- Keeps walls and furniture away from the outer side of a drone's rotor. Users pull it off before folding the arm, and push it back on without tools; about 10 N should free it.
- Datum: rotor axis, at the arm's underside.
- The blades sweep a 59.1 mm radius, at heights from 26 to 33.
- The arm ends in a round pod of 10.5 radius, between two ledges at heights 0 and 3.2 that stand out by 1.0.
- A socket opens outward in the pod, 4.96 wide and starting 4.1 from the axis. Its ceiling is at 3.2; a gear turns below it, up to height 0.4.
- Each flank of the pod has a notch 0.9 deep, just inboard of its widest line.
- Pressed against a wall at full power, the drone puts 1.7 N on the guard.
- 400,000 a year.

This part must spring over the pod many times and give in a knock, so I mould it in PP.

A rail 2.4 mm wide and 3.0 mm high runs level with the blade tips, at height 30.6 mm. Its inner face stays more than 4 mm outside them. Two struts at ±35° start at the pod, pass under the disc and turn up outside it, so nothing crosses the blades.

A push on the rail tips the guard inward. Its clip then bears up on the pod's upper ledge at the outermost point, and down on the lower ledge at the jaws' ends, 14 mm further in: 1.7 N × 29 mm / 14 mm = 3.5 N, or 1.8 N on each jaw. That bends a jaw's root with 1.8 N × 11 mm / 2.7 mm³ = 7 MPa; even with the twist in the curved jaw, this stays under half of what PP bears. A tongue 4.8 mm wide and 2.1 mm thick, 6.2 mm deep in the socket, keeps the guard from swinging round the pod. It carries none of the inward push, which tips its end down, where the socket has no floor. The tongue's underside is at height 1.0 mm, clear of the gear.

Two jaws 1.8 mm thick reach round the pod between its ledges. Barbs 0.8 mm deep snap into the notches. Their holding faces slope, so a firm pull frees them; the 10 N is to be tested.

CAD program (CadQuery, mm):

```python
"""Guard."""

import math
from itertools import accumulate
import cadquery as cq

SIDES = (1, -1)
PLAY = 0.2  # running clearance of mouldings
ARM_SPLIT = 3.2
POD_R = 10.5
RAIL = [(68, 0, 1.2, 1.5), (66.7, 8, 1.2, 1.5), (62, 20, 1.2, 1.5), (58, 28.8, 1.2, 1.5), (53.3, 37.3, 1.25, 1.5), (48.3, 49, 1.1, 1.4), (46.4, 57, 0.9, 1.1), (46, 63.5, 0.6, 0.7)]
RAIL_Z, STRUT_ANGLE, STRUT_REACH = 30.6, 35, 65.0  # the rail lies level with the blades' tips
TONGUE_TIP = 4.3
TONGUE_HALF = 2.4
TONGUE_Z = 1.0
CLIP_WALL, CLIP_WRAP, SADDLE_WALL, SADDLE_WRAP = 1.8, 105, 2.4, 48
BARB_X, BARB_CATCH, BARB_LAND, BARB_LEAD, BARB_FACE = -1.3, 0.8, 0.5, 0.9, 40


def oval(centre, a, b, normal, x_dir):
    """An ellipse with the half axis a along x_dir."""
    return cq.Wire.makeEllipse(a, b, cq.Vector(centre), cq.Vector(normal), cq.Vector(x_dir))


def evenly(rows, count):
    """Rows at even steps along the line that their first two values give, on curves that never overshoot the given ones."""
    steps = [math.hypot(b[0] - a[0], b[1] - a[1]) for a, b in zip(rows, rows[1:])]
    rates = [[(v - u) / h for u, v in zip(a, b)] for a, b, h in zip(rows, rows[1:], steps)]
    slopes = [rates[0], *([2 * p * q / (p + q) if p * q > 0 else 0 for p, q in zip(a, b)] for a, b in zip(rates, rates[1:])), rates[-1]]
    starts, out = [0, *accumulate(steps)], []
    for i in range(count):
        s = starts[-1] * i / (count - 1)
        k = max(j for j in range(len(steps)) if starts[j] <= s)
        t, h = (s - starts[k]) / steps[k], steps[k]
        out.append([(1 + 2 * t) * (1 - t) ** 2 * a + t * (1 - t) ** 2 * h * p + t * t * (3 - 2 * t) * b + t * t * (t - 1) * h * q
                    for a, b, p, q in zip(rows[k], rows[k + 1], slopes[k], slopes[k + 1])])
    return out


def barb(side, z):
    """A barb of the guard: it holds on its steeper face, and goes on by the gentler one."""
    tip, root, back = POD_R - BARB_CATCH, POD_R + 0.3, BARB_X - BARB_LAND
    corners = [(BARB_X + (root - tip) / math.tan(math.radians(BARB_FACE)), root), (BARB_X, tip), (back, tip), (back - BARB_LEAD, tip + 0.5), (back - BARB_LEAD, root)]
    return cq.Workplane("XY", origin=(0, 0, z)).polyline([(x, side * y) for x, y in corners]).close()


CLIP_Z = ARM_SPLIT / 2
STRUT = [(POD_R + 0.6, CLIP_Z, 2.8, 1.4), (POD_R + 4.5, CLIP_Z + 0.3, 2.3, 1.9), (POD_R + 11, CLIP_Z + 2.3, 2.1, 1.85), (40, 12.2, 1.9, 1.55),
         (STRUT_REACH - 9, RAIL_Z - 10.3, 1.7, 1.25), (STRUT_REACH - 4.4, RAIL_Z - 6.9, 1.7, 1.15), (STRUT_REACH - 2.1, RAIL_Z - 2.8, 1.7, 1.05),
         (STRUT_REACH - 0.5, RAIL_Z + 0.6, 1.7, 0.55)]


def headings(stations):
    return [cq.Vector(b[0] - a[0], b[1] - a[1], 0) for a, b in zip(stations[:1] + stations, stations[1:] + stations[-1:])]


def band(wall, wrap):
    """A rounded band on the pod, reaching wrap degrees to each side of +x."""
    profile = (
        cq.Sketch()
        .push([(POD_R + wall / 2, CLIP_Z)])
        .rect(wall, high - low)
        .reset()
        .vertices()
        .fillet(0.3)
    )
    return (
        cq.Workplane("XZ")
        .placeSketch(profile)
        .revolve(2 * wrap, (0, 0, 0), (0, 1, 0))
        .rotate((0, 0, 0), (0, 0, 1), -wrap)
    )


rail, strut = evenly([(x, -y, a, b) for x, y, a, b in RAIL[:0:-1]] + RAIL, 27), evenly(STRUT, 26)
low, high = PLAY / 2, ARM_SPLIT - PLAY / 2

# the clip round the pod, stouter between the struts
guard = band(CLIP_WALL, CLIP_WRAP).union(band(SADDLE_WALL, SADDLE_WRAP))
for side in SIDES:
    guard = guard.union(barb(side, low + 0.3).extrude(high - low - 0.6))

tongue = [(TONGUE_TIP, TONGUE_HALF - 0.5), (TONGUE_TIP + 0.6, TONGUE_HALF), (POD_R + 1, TONGUE_HALF)]
guard = guard.union(
    cq.Workplane("XY", origin=(0, 0, TONGUE_Z))
    .polyline([(x, side * y) for side in SIDES for x, y in tongue[::side]])
    .close()
    .extrude(high - TONGUE_Z)
)

rail_solid = cq.Solid.makeLoft([oval((x, y, RAIL_Z), b, a, way, (0, 0, 1)) for (x, y, a, b), way in zip(rail, headings(rail))])
guard = guard.union(cq.Workplane(obj=rail_solid))

ways = [(1, 0, 0), *((way.x, 0, way.y) for way in headings(strut)[1:])]
strut_solid = cq.Solid.makeLoft([oval((r, 0, z), a, b, way, (0, 1, 0)) for (r, z, a, b), way in zip(strut, ways)])
for side in SIDES:
    guard = guard.union(cq.Workplane(obj=strut_solid).rotate((0, 0, 0), (0, 0, 1), side * STRUT_ANGLE))

result = guard
```
